A line worker hooks a cable connector with an insulated stick and pulls it off its bushing. This part is what the hook pulls on.

Requirements, measured outwards from the front face of a 38 mm steel disc that anchors it in the rubber:
- butts on that disc across its middle, clear of two 6 mm holes centred 11 mm either side;
- D-shaped opening for the hook, 18 mm high, from 13.5 to 24 mm;
- holds 2,224 N outwards at the opening's far edge, without yielding;
- lies inside a rubber cover 8 mm thick and 39 mm high that ends at 33 mm with 8 mm corner chamfers, with at least 1 mm of rubber over it; the rubber stops short of the opening;
- outdoors, sometimes under water;
- 50,000 a year.

The part is a flat plate with one window, wanted in tens of thousands, so it is stamped, with window and outline cut in one stroke. Stainless 304 suits the wet, since the steel lies bare round the window.

The plate is 5 mm thick, which leaves 1.5 mm of rubber on each face. It is 36 mm high and reaches 31.5 mm from the disc, so the end web beyond the window is 7.5 mm deep. As a built-in beam that web sees (2,224 × 18 / 8) / (5 × 7.5² / 6) = 107 MPa, about half of yield.

The side webs are 9 mm. Every web is at least 1.5 times the thickness, above the 1.2 times that punching needs. The window's far corners have 7.5 mm radii, and the outer corners 2.5 mm. The straight foot gives a weld along each side against the disc.

The model, in OpenSCAD:

```openscad
// Pulling eye. The front face of the disc lies at x = 28 (ANCHOR_X), and x runs outwards.

$fn = 96;

EYE_X = 61;
EYE_H = 39;
EYE_CHAMFER = 8;
WINDOW_X = 52;
WINDOW_L = 10.5;
WINDOW_H = 18;
STEEL_T = 5;
COVER = 1.5;
ANCHOR_X = 28;

eps = 0.01;

// Points of a quarter circle about (u, v), counterclockwise from angle start.
function quarter(u, v, radius, start) =
    let (steps = $fn / 4)
    [for (i = [0 : steps])
        let (a = start + 90 * i / steps)
        [u + radius * cos(a), v + radius * sin(a)]];

// The chamfered outline of the eye, inset from the outside of its rubber.
module eye_outline(start_x, inset, radius) {
    end_x = EYE_X - inset;
    top = EYE_H / 2 - inset;
    offset(r = radius) offset(delta = -radius)
        polygon([
            [start_x, -top],
            [end_x - EYE_CHAMFER, -top],
            [end_x, -top + EYE_CHAMFER],
            [end_x, top - EYE_CHAMFER],
            [end_x - EYE_CHAMFER, top],
            [start_x, top]
        ]);
}

// The D-shaped opening for the hot stick's hook, from start_x outward.
module window_outline(start_x) {
    end_x = WINDOW_X;
    top = WINDOW_H / 2;
    nose = 7.5;
    heel = STEEL_T / 2;
    polygon(concat(
        quarter(start_x + heel, -top + heel, heel, 180),
        quarter(end_x - nose, -top + nose, nose, 270),
        quarter(end_x - nose, top - nose, nose, 0),
        quarter(start_x + heel, top - heel, heel, 90)
    ));
}

module eye() {
    rotate([90, 0, 0])
        difference() {
            linear_extrude(STEEL_T, center = true)
                eye_outline(ANCHOR_X, COVER, STEEL_T / 2);
            linear_extrude(STEEL_T + 2 * eps, center = true)
                window_outline(WINDOW_X - WINDOW_L);
        }
}

eye();
```
